The operator's pendant has a 10 m lead, about 12 mm thick, that gets wound round two horizontal arms when it is not in use. Each arm needs an end stop, so that the turns don't slide off.

The arms are round steel bars, 30 mm across and 80 mm long, one 240 mm above the other, and the stop is welded to the free end. The lead runs over the upper arm and under the lower one. Between the arms a hand must pass freely. Take the arm's centre as the datum.

Expect a careless tug of 200 N at the rim, and sleeves and gloves brushing past. 24 a year.

Six turns of a 12 mm lead lie side by side on an 80 mm arm. Three layers then hold about 12 m, enough for the 10 m lead, and stand 36 mm high. So the stop is a disc of 55 mm radius, which rises 40 mm above the arm.

The side toward the other arm has no turns to hold. There the disc is cut straight, 20 mm from the centre, just 5 mm beyond the bar. That leaves 200 mm between the two stops for a hand. One shape serves both arms, turned over for the lower one.

Laser-cut S235 of 5 mm is stiff enough: 200 N at a 40 mm lever, borne by no more than the bar's 30 mm width, gives 64 MPa. The edges round both faces are dressed by 0.4 mm, so they don't cut the lead or gloves. That alone would miss the two short edges where the straight cut meets the rim: they would stay sharp, on corners of 111° right beside the gap for the hand, where a sleeve or glove can catch. So both corners are rounded to a 5 mm radius in the laser cut.

The model, in build123d:

```python
"""Winder horn."""

from build123d import *

EDGE = 0.4  # cut edges that a hand meets are dressed by so much with a flap disc before blasting
WINDER_W = 30
WINDER_HORN = 55


def dress(plate):
    """Chamfers the outline and the windows of a flat plate, on both of its faces."""
    chamfer(plate.edges().filter_by(Plane.XY), EDGE)


with BuildPart() as p:
    with BuildSketch() as horn:
        Circle(WINDER_HORN)
        with Locations((0, -WINDER_W / 2 - 5)):
            Rectangle(3 * WINDER_HORN, WINDER_HORN, align=(Align.CENTER, Align.MAX), mode=Mode.SUBTRACT)
        fillet(horn.vertices().group_by(Axis.Y)[0], 5)  # the corners beside the gap for the hand
    extrude(amount=5)
    dress(p)

result = p.part
```
